- Job: the knob by which a child switches a toy robot on and off, in a hollow of its back.
- Datum: the top face of the slide switch underneath, at mid-travel.
- The switch's lever is 4 mm along the travel, 3 across and 4 high. It moves 2 mm each way.
- The toy's wall lies above the switch, from 1.5 to 3.3 mm over the datum. Its window is 11.2 mm along the travel and 5.8 across.
- Behind the wall, past one end of the window, there is a free way 4.0 mm wide that reaches 10.8 mm from the window's centre.
- The top must stay within 10 mm of the datum.
- It must not come out when a child picks at it, and it goes in from inside, together with the switch.
- 100,000 a year, indoor use.

The lever is too short to reach a finger, so this piece is a cap for it. A pocket of 3.94 × 2.94 mm presses onto the 4 × 3 lever. The block round it is 6.4 × 5.4, which leaves walls of about 1.2 mm and runs freely in the window. A narrower grip, 2.4 mm thick, brings the total height to 9 mm.

The press fit alone shouldn't have to resist picking fingers. A flat tail, 1.1 mm thick, therefore runs 8.4 mm from the middle along the free way behind the wall. At the far end of the travel it still reaches 0.8 mm past the window's edge, so the wall holds that end in. With that tail alone, the other end would have only the press fit: prised up there, the knob could tilt off the lever and the tail slide out after it. So a second tail of the same size runs the other way, set 0.85 mm nearer the toy's middle, which keeps it just inside the block's side. I ask the designer of the toy's back for a second free way for it, set over by as much, also 4.0 mm wide and reaching 10.8 mm from the window's centre; without it the knob doesn't go in. In line with the first, that way would cut the wall behind the groove round the toy's waist from 1.5 mm to about 0.5; set over, it leaves about 1.3.

I mould it in ABS, coloured right through so that thumbs can't wear the colour off. The block narrows by 1° and the grip by 3°, and everything draws in one direction without slides.

CAD program (FreeCAD, mm):

```python
"""Slider. Its underside is z = 0, 0.2 mm above the switch's top face; x runs along the travel, toward the first tail, and y toward the toy's middle."""

import math

import FreeCAD as App
import Part
from FreeCAD import Vector

DRAFT = 1
SLIDER = (5.4, 6.4, 5.4)
SLIDER_TAIL, SLIDER_PLAY = (3.6, 8.4, 1.1), 0.2  # each of the two tails that keep it in; the play under the slider
TAIL_SHIFT = 0.85  # of the second tail, toward the toy's middle; it stays just inside the block's side
SWITCH_LEVER = (4, 3, 4)
PRESS = 0.06


def rounded_rectangle(length, width, radius, center=Vector(0, 0, 0)):
    """A wire parallel to XY, centred on center."""
    x, y = length / 2, width / 2
    corners = [(x, -y, 270), (x, y, 0), (-x, y, 90), (-x, -y, 180)]
    arcs = []
    for cx, cy, start in corners:
        middle = center + Vector(cx - math.copysign(radius, cx), cy - math.copysign(radius, cy), 0)
        arcs.append(Part.makeCircle(radius, middle, Vector(0, 0, 1), start, start + 90))
    edges = []
    for i, arc in enumerate(arcs):
        following = arcs[(i + 1) % 4]
        edges += [arc, Part.makeLine(arc.valueAt(arc.LastParameter), following.valueAt(following.FirstParameter))]
    return Part.Wire(edges)


def tapered_block(length, width, radius, z, height, taper):
    """A rounded block that narrows upward by taper degrees on each side."""
    inset = height * math.tan(math.radians(taper))
    bottom = rounded_rectangle(length, width, radius, Vector(0, 0, z))
    top = rounded_rectangle(length - 2 * inset, width - 2 * inset, radius - inset, Vector(0, 0, z + height))
    return Part.makeLoft([bottom, top], True, True)


def tail(x, y):
    """A tail centred on x, y."""
    outline = rounded_rectangle(SLIDER_TAIL[1], SLIDER_TAIL[0], 0.8, Vector(x, y, 0))
    return Part.Face(outline).extrude(Vector(0, 0, SLIDER_TAIL[2]))


slider = tapered_block(SLIDER[1], SLIDER[0], 0.8, 0, SLIDER[2], DRAFT)
slider = slider.fuse(tapered_block(2.4, SLIDER[0] - 0.8, 0.6, SLIDER[2], 3.6, 3))
slider = slider.fuse(tail(SLIDER_TAIL[1] / 2, 0))
slider = slider.fuse(tail(-SLIDER_TAIL[1] / 2, TAIL_SHIFT))  # the second tail

length, width = SWITCH_LEVER[0] - PRESS, SWITCH_LEVER[1] - PRESS
lever = Part.makeBox(length, width, SWITCH_LEVER[2] - SLIDER_PLAY, Vector(-length / 2, -width / 2, 0))
slider = slider.cut(lever).removeSplitter()

result = slider
Part.show(result)
```
